- Where: under the bearing housing on which a patrol robot's head turns. It carries the motor that turns the head.
- Datum: the head's vertical axis, at the housing's lower face.
- Housing: 92 mm across, with four M4 threads at 45° and two 3 mm dowels at (0, ±40), all on an 80 mm circle. A bearing of 68 mm outside diameter ends flush with the lower face and must not drop out. A 48.5 mm collar lies under its inner ring, turns with it and passes down.
- Motor: stands on the datum level with its shaft down, at (−72, 0). It has a 22 mm pilot and four M4 threads on a 28 mm square. Its pinion meshes with a gear on the axis, so 72 mm is the gears' centre distance.
- The gear's teeth start 8 mm below the datum and reach a radius of 49.5 mm. The pinion sits in a torque limiter 30 mm across, which starts 4.5 mm below the datum.
- Two posts with M4 studs 4 mm long hang at (60, ±9).
- Load: 8 N m at the axis, on a gear of 48 mm pitch radius; motor 0.65 kg.
- Frame posts stand beyond y = ±70.
- Dry. 20 a year.

What matters here is the 72 mm between the axes. The motor's pilot hole and the two dowel holes set it, so they are reamed in one jig, the dowel holes together with the housing. The screws have 4.5 mm clearance holes and only clamp.

The tooth force is 8 N m / 0.048 m = 167 N, about 177 N with its radial part. It acts parallel to the plate and 11 mm below its middle, so 4 mm of 5052 sees only about 2 N m of bending from it. That thickness also takes the posts' 4 mm studs in full and leaves 4 mm of air above the gear, but only 0.5 mm above the pinion's limiter, so the plate can't be made thicker.

The middle hole is 62 mm. It leaves a 3 mm lip under the bearing's outer ring, so the plate doubles as its retainer, and it clears the turning collar by almost 7 mm.

The outline is two tapering drops, one round the motor and one out to the posts. Laser cutting makes it in one pass.

The model, in build123d:

```python
"""Pan motor plate. Its underside is z = 0; the housing's lower face, the datum, is at z = 4."""

import math
from functools import cache
from build123d import *

SIDES = (1, -1)
PAN_PLATE_T = 4
PAN_PLATE_PCD = 80
MODULE = 1.5
GEAR_TEETH = 64
PINION_TEETH = 32
GEAR_CENTRES = MODULE * (GEAR_TEETH + PINION_TEETH) / 2
MOTOR_BOLTS = 28
MOTOR_PILOT = 22
DOWEL = (3, 10)
SLIP_STAY_POSTS = [(60, 9), (60, -9)]
CLEAR = {3: 3.4, 4: 4.5, 5: 5.5, 6: 6.6, 8: 9, 10: 11}
X = Vector(1, 0, 0)
Z = Vector(0, 0, 1)
UP_FROM = (Align.CENTER, Align.CENTER, Align.MIN)


def at(point, way=Z, x_dir=None):
    """A place whose z points that way."""
    way = Vector(way).normalized()
    return Plane(Vector(point), x_dir=x_dir or (X if abs(way.X) < 1e-6 else Z.cross(way)), z_dir=way).location


def circle_of(d, count, start=45):
    return [(d / 2 * math.cos(math.radians(a := start + 360 * k / count)), d / 2 * math.sin(math.radians(a))) for k in range(count)]


def corners(length, width=None):
    return [(a * length / 2, b * (width or length) / 2) for a in SIDES for b in SIDES]


def drop(big, small, apart, plane=Plane.XY):
    """A circle at the origin and a smaller one at x = apart, joined by their tangents."""
    c = (big - small) / apart
    s = math.sqrt(1 - c * c)
    way = math.copysign(1, apart)
    a, b, d, e = (big * c, big * s), (apart + small * c, small * s), (apart + small * c, -small * s), (big * c, -big * s)
    face = Face(Wire([Edge.make_line(a, b), Edge.make_three_point_arc(b, (apart + way * small, 0), d), Edge.make_line(d, e), Edge.make_three_point_arc(e, (-way * big, 0), a)]))
    return plane * (face if face.normal_at().Z > 0 else -face)


def boss(points, d, height, way=Z, mode=Mode.ADD):
    """Round bosses that rise from the points."""
    with Locations(*[at(p, way) for p in points]):
        Cylinder(d / 2, height, align=UP_FROM, mode=mode)


def holes(points, d, depth, way=Z):
    """Holes that open at the points, toward way."""
    boss(points, d, depth, -Vector(way), Mode.SUBTRACT)


def level(points, z):
    return [(x, y, z) for x, y in points]


@cache
def make_pan_motor_plate():
    t = PAN_PLATE_T
    with BuildPart() as plate:
        extrude([drop(47, 29, -GEAR_CENTRES), drop(46, 18, SLIP_STAY_POSTS[0][0] - 4)], t)
        holes([(0, 0, t)], 62, t)
        holes([(-GEAR_CENTRES, 0, t)], MOTOR_PILOT, t)
        holes(level(circle_of(PAN_PLATE_PCD, 2, 90), t), DOWEL[0], t)
        holes(level(SLIP_STAY_POSTS, t), 4, t)
        holes(level(circle_of(PAN_PLATE_PCD, 4) + [(x - GEAR_CENTRES, y) for x, y in corners(MOTOR_BOLTS)], t), CLEAR[4], t)
    return plate.part


result = make_pan_motor_plate()
```
